A toy bear's head rides on a two-part neck, which the owner snaps onto the body. This part is the left half; its mirror image stands across y = 0. Datum: the table under the body's centre, x to the rear, left negative, z up, in mm.

Requirements:
- Inner face at the back snap: (−13.5, −12.0, 68.7); the stud below it points up and 9° outwards.
- Inner face at the chest snap: (−31.8, −14.0, 42.0); the stud behind it points forwards and 21° outwards.
- Both take sockets with a 5.6 mm boss and a 10 mm rim.
- Outer face at the cheek stud: (−38.2, −12.1, 79.9), facing left, 15° forwards and 6° up; 3 mm post hole.
- The head nods on that stud. At rest its ridge climbs 36.5° from the nose at (−65, 0, 76) for 33.5 mm. The neck must stop it, no sooner than 25° each way.
- Nothing beyond 25 mm from the middle plane.
- Light, since it overhangs the front feet; flexible enough to snap on.
- 150 a year.

A flat side panel with two flaps, bent along straight lines, could face up, forwards and sideways. Here, though, the plane of the cheek seat meets that of the chest seat only 2.5 mm from the chest snap's centre, so that bend would run under the 10 mm rim. I press 1.5 mm leather damp in a mould, as a smooth saddle. That hide is light, and it flexes enough for one snap to be closed after the other.

The saddle is held flat to a radius of 4.5 mm round each snap centre, so the 10 mm rims sit nearly all on flat leather. The two body snaps face 87° apart, so neither lets the neck turn about the other.

The trim line does the rest. A lobe runs to the back snap and a longer one to the chest. Under the head, a front corner catches the lowered muzzle and a small step catches the rear edge of the raised head, both at 29°. The edge is cut square to the hide, which gives these stops the full 1.5 mm to land on.

The part in build123d (millimetres):

```python
"""Left neck, as it lies on its former: the origin is at (-30, -10, 65) from the brief's datum, and z is the way that the mould opens (see NECK_FORMER)."""

import functools
import math
from build123d import *

HIDE = 2.0  # shells
THIN = 1.5  # neck and head
SOCKET_BOSS_D = 5.6
SNAP_GAP = 2.2  # from the back of the stud to the back of the socket across a shut snap
POST_HOLE_D, SOCKET_HOLE_D = 3.0, SOCKET_BOSS_D
SEAM_GAP = 0.4  # the seam is not glued
DEPTH = 22.0
BACK_AT_SEAM, BACK_SLOPE = 26.0, 9.0  # half the height, and the slope of back and belly
END_AT_SEAM, END_SLOPE = 34.0, 21.0  # half the length, and the slope of chest and rump
STUD_X, STUD_DEPTH, END_STUD_DEPTH = 13.5, 11.5, 13.0
LEG_H = 16.0
WASHER_T = 1.5
NOSE, HEAD_PITCH = (-65.0, 0.0, 76.0), 36.5
CHEEK_SNAP = (23.0, 21.5)
CROWN_BEND = ((-2.0, 0.8), (36.0, 1.5), -33.0, 7.5)
CHEEK_BEND = ((-2.0, 6.5), (36.0, 14.5), -44.0, 7.0)
NECK_FORMER = Plane(origin=(-30, -10, 65), x_dir=(5, -2, 0), z_dir=(-2, -5, 3))
NECK_GRID = (range(-27, 31), range(-34, 31))
SEAT_RINGS = ((1.5, 4), (3.0, 8), (4.5, 12))  # radius and count of the points that keep it flat under a snap
NAPE = [(-7, -3, 71.5), (-15, -1.5, 73.5), (-24.5, -3.5, 80), (-33.5, -5.5, 90)]
CREST = [(-44.5, -7.5, 85), (-52.5, -3, 76)]  # it leans in under the head
THROAT = [(-46.5, -3.5, 69), (-42.5, -2.5, 58), (-38.5, -3, 49.5)]
SHOULDER = [(-27.5, -21, 56), (-25.5, -20, 62.5), (-21, -20.5, 65), (-33, -13, 60)]
BACK_LOBE = [(18.5, 12.5), (23, 10), (25, 5), (21.5, 1), (15.5, -2.5)]
CHEST_LOBE = [(8.5, -5.5), (6.5, -11), (6, -19), (5, -26), (2.5, -28.5), (-4, -26.5), (-7.5, -18.5)]
THROAT_EDGE = [(-10, -12), (-14.5, -4), (-19, 4)]
FRONT_STOP = [(-22.5, 7), (-22.5, 9.5), (-17.5, 11.5), (-12, 16)]  # the lowered muzzle lands on this corner
REAR_STOP = [(-7.5, 17.5), (-6, 19), (-6, 22), (-5, 23), (-3.5, 21.5)]  # the rear edge of the raised head butts on this step
NAPE_EDGE = [(-1, 19), (4.5, 16.5), (11.5, 14)]


def wall(at_seam, slope, depth, inset=0.0):
    """How far a shell's wall lies from its middle at that depth: the white face, or that far inside it."""
    return at_seam - (depth - HIDE) * math.tan(math.radians(slope)) - inset / math.cos(math.radians(slope))


def k_factor(radius):
    """Where the fibre that keeps its length lies in a bend, as a share of the thickness."""
    return 0.38 if radius <= THIN else 0.43 if radius <= 3 * THIN else 0.5


def allowance(bend):
    """The length of flat leather that a bend takes up."""
    angle, radius = bend[2:]
    return math.radians(abs(angle)) * (radius + k_factor(radius) * THIN)


def bend_frame(bend):
    """A frame in the flat: x along the line where a bend begins, y across the bend."""
    return Plane(Vector(bend[0]), x_dir=Vector(bend[1]) - Vector(bend[0]), z_dir=(0, 0, 1)).location


def folded(bend, share=1.0):
    """The move of the leather that lies that share of the way through a bend."""
    angle, radius = bend[2:]
    axis, frame = THIN + radius if angle > 0 else -radius, bend_frame(bend)
    return frame * Pos(0, 0, axis) * Rot(angle * share, 0, 0) * Pos(0, -allowance(bend) * share, -axis) * frame.inverse()


def mirrored(place):
    """The place that lies opposite this one, across y = 0."""
    plane = Plane(place)
    origin, x_dir, z_dir = (Vector(v.X, -v.Y, v.Z) for v in (plane.origin, plane.x_dir, plane.z_dir))
    return Plane(origin, x_dir=x_dir, z_dir=z_dir).location


BACK_Y = wall(BACK_AT_SEAM, BACK_SLOPE, STUD_DEPTH)
END_X = wall(END_AT_SEAM, END_SLOPE, END_STUD_DEPTH)
BACK_SEATS = [Pos(x, BACK_Y, STUD_DEPTH) * Rot(BACK_SLOPE - 90, 0, 0) for x in (-STUD_X, STUD_X)]
END_SEATS = [Pos(way * END_X, 0, END_STUD_DEPTH) * Rot(0, way * (90 - END_SLOPE), 0) for way in (-1, 1)]
BELLY_Z = LEG_H + WASHER_T
BODY_Z = BELLY_Z + BACK_Y  # middle of the body above the table
LEFT_SHELL = Pos(0, -SEAM_GAP / 2, BODY_Z) * Rot(90, 0, 0)
HEAD = Pos(NOSE) * Rot(0, -HEAD_PITCH, 0)
CHEEK = folded(CROWN_BEND) * folded(CHEEK_BEND)
NECK_SEATS = [LEFT_SHELL * BACK_SEATS[0] * Pos(0, 0, SNAP_GAP),
              LEFT_SHELL * END_SEATS[0] * Pos(0, 0, SNAP_GAP),
              mirrored(HEAD * CHEEK * Pos(CHEEK_SNAP)) * Pos(0, 0, -SNAP_GAP - THIN)]


def smooth_sheet(points, xs, ys):
    """The face through these points that bends least, as damp leather lies; it spans the grid xs by ys."""
    def terms(x, y):
        reaches = [math.hypot(x - p.X, y - p.Y) for p in points]
        return [r * r * math.log(r) if r else 0 for r in reaches] + [1, x, y]

    rows = [terms(p.X, p.Y) + [p.Z] for p in points]
    rows += [[row[k] for row in rows] + [0] * 4 for k in (-4, -3, -2)]
    for i in range(len(rows)):
        rows[i:] = sorted(rows[i:], key=lambda row: -abs(row[i]))
        pivot = [v / rows[i][i] for v in rows[i]]
        rows = [pivot if k == i else [v - row[i] * w for v, w in zip(row, pivot)] for k, row in enumerate(rows)]
    grid = [[(x, y, sum(term * row[-1] for term, row in zip(terms(x, y), rows))) for y in ys] for x in xs]
    return Face.make_surface_from_array_of_points(grid, tol=0.03, min_deg=3)


@functools.cache
def neck_skin():
    """The flesh side of the left neck half on its former: a saddle that is flat under each snap."""
    spots = [spot for radius, count in SEAT_RINGS for spot in PolarLocations(radius, count)]
    points = NAPE + CREST + THROAT + SHOULDER + [(seat * spot).position for seat in NECK_SEATS for spot in spots]
    skin = smooth_sheet([NECK_FORMER.to_local_coords(Vector(p)) for p in points], *NECK_GRID)
    return skin if skin.normal_at().Z > 0 else -skin


def neck_holes():
    """Each hole's seat on the white face and its diameter: two sockets and the post of the cheek stud."""
    seats = [NECK_FORMER.location.inverse() * seat * Pos(0, 0, THIN) for seat in NECK_SEATS]
    return list(zip(seats, (SOCKET_HOLE_D, SOCKET_HOLE_D, POST_HOLE_D)))


@functools.cache
def neck_face():
    """The flesh side within the trim line."""
    with BuildPart() as prism:
        with BuildSketch():
            with BuildLine():
                Spline(*BACK_LOBE, *CHEST_LOBE, *THROAT_EDGE, *FRONT_STOP, *REAR_STOP, *NAPE_EDGE, periodic=True)
            make_face()
        extrude(amount=2 * DEPTH, both=True)
    return (neck_skin() & prism.part).face()


@functools.cache
def make_left_neck():
    with BuildPart() as part:
        thicken(neck_face(), amount=THIN)
        for seat, d in neck_holes():
            with Locations(seat):
                Hole(d / 2, 1.5 * THIN)
    return part.part


result = make_left_neck()
```
